- Houses the plain bearing on the driven side of a tilting air barrel.
- Datum: inner face of the supporting plate, on the tilt axis; distances run outward.
- Plate: mild steel, 6 mm thick, with a 44.2 mm hole on the axis.
- Bearing: polymer bush, 30 mm bore, 34 mm outside and 18 mm long. Its 42 mm flange lies against the inner face.
- A gear wheel turns on the same shaft, its near face at 19 mm and its middle at 29 mm.
- Tooth load at the wheel's middle: 0.9 kN at motor peak.
- A curved slot in the plate begins at 60 mm radius.
- Slow swinging through 90°, in a greased but not watertight housing.
- Make 40 a year.

A 6 mm plate is too short a seat for an 18 mm bush, and the gear's load hangs outside it. The boss therefore extends the seat outward, toward the wheel. It ends at 18 mm, which supports the bush's full length and leaves 1 mm to the turning gear.

I turn it from S235 bar, so that it welds to the plate. A 44 mm spigot, 6 mm long, centres it in the hole and ends flush with the inner face, where the bush's flange lies. Behind the spigot the diameter steps up to 50 mm. That shoulder seats on the plate's outer face, holds the bore square, and gives the weld a corner to run in.

The 34 mm bore has a chamfer where the bush is pressed in. Peak tooth load gives 900 / (30 × 18) = 1.7 MPa on average; the overhang makes it higher at the outer end, but polymer bearings take several times that.

The model, in build123d:

```python
"""Tilt boss."""

import math
from build123d import *

LEAD = 0.5  # lead-in chamfer
PLATE = 6
FAR_CHEEK = 135
WHEEL_Y = 154
TILT_BUSH = 34
TILT_BOSS = 50
ADD = Mode.ADD
DOWN = (0, 0, -1)
FORE = (0, 1, 0)


def outline(corners):
    """A face from corners (u, v) or (u, v, radius)."""
    points, turns = [Vector(*c[:2]) for c in corners], []
    for k, p in enumerate(points):
        a, b = (points[k - 1] - p).normalized(), (points[(k + 1) % len(points)] - p).normalized()
        r, half = (corners[k][2] if len(corners[k]) > 2 else 0), math.radians(a.get_angle(b)) / 2
        turns.append((p + a * (r / math.tan(half)), p + (a + b).normalized() * (r / math.sin(half) - r),
                      p + b * (r / math.tan(half))) if r else (p,))
    with BuildSketch() as face:
        with BuildLine():
            for turn, following in zip(turns, turns[1:] + turns[:1]):
                if len(turn) == 3:
                    ThreePointArc(*turn)
                if (following[0] - turn[-1]).length > 1e-6:
                    Line(turn[-1], following[0])
        make_face()
    return face.sketch


def turned(profile, axis="z", at=Location(), mode=ADD):
    """Revolves corners (radius, position along the axis[, fillet])."""
    with BuildPart() as body:
        face = outline(profile)
        with BuildSketch({"z": Plane.XZ, "y": Plane.XY, "x": Plane(origin=(0, 0, 0), x_dir=FORE, z_dir=DOWN)}[axis]):
            add(face)
        revolve(axis={"x": Axis.X, "y": Axis.Y, "z": Axis.Z}[axis])
    add(at * body.part, mode=mode)


end, r, R = WHEEL_Y - FAR_CHEEK - 1, TILT_BUSH / 2, TILT_BOSS / 2
with BuildPart() as part:
    turned([(r + LEAD, 0), (R - 3 - LEAD, 0), (R - 3, LEAD), (R - 3, PLATE), (R, PLATE), (R, end - LEAD), (R - LEAD, end), (r, end),
            (r, LEAD)])

result = part.part
```
